- Carries heat from six transistors on a motor's driver board to its aluminium cover, and insulates them from it.
- Transistors: 3.3 mm square, flat and equally high. They sit in three pairs at -21°, 0° and +21° about the motor's axis, with centres at radius 25.9 and 30.2 mm.
- Cover: a flat land facing them, 1.9 mm away, reaching ±27° and from radius 19 to 33 mm.
- Heat: about 2 W in all, with no more than 25 K across the gap.
- Board and solder joints must not be strained, and the gap varies with tolerances.
- It stays on the cover when that is taken off.
- 1,500 a year.

A gap that varies, with soldered parts on one side, needs something soft. Ceramic-filled silicone conducts 3 W/m K, insulates, and clings to the cover by its own tack.

The sheet is 2.5 mm thick and is squeezed to 1.9 mm, by 24%. That keeps it in contact when the gap grows a little and stays gentle on the board. Over the transistors' 65 mm² the resistance is 0.0019 / (3 × 65 × 10⁻⁶) = 9.7 K/W, so 2 W costs about 19 K. Contact resistance comes on top and must be tested.

One piece covers all six, which is quicker to place than six small squares. It is part of a ring from radius 23.8 to 32.4 mm, ±27° wide, and reaches about 0.5 mm past the transistors inside and outside. The 1 mm corner radii keep the corners from lifting. A steel-rule die cuts this outline cheaply at such numbers.

The part in CadQuery (millimetres):

```python
"""Thermal pad."""

from math import cos, radians, sin
import cadquery as cq

PAD_RADII = (23.8, 32.4)
PAD_HALF = 27
PAD_CORNER = 1
PAD_T = 2.5  # squeezed to 1.9 under the MOSFETs


def polar(radius, angle):
    return radius * cos(radians(angle)), radius * sin(radians(angle))


def sector(inner, outer, middle, half):
    """Part of a ring, half degrees to each side of its middle."""
    return (
        cq.Workplane("XY")
        .moveTo(*polar(inner, middle - half))
        .lineTo(*polar(outer, middle - half))
        .threePointArc(polar(outer, middle), polar(outer, middle + half))
        .lineTo(*polar(inner, middle + half))
        .threePointArc(polar(inner, middle), polar(inner, middle - half))
        .close()
    )


pad = sector(*PAD_RADII, 0, PAD_HALF).extrude(PAD_T).edges("|Z").fillet(PAD_CORNER)

result = pad
```
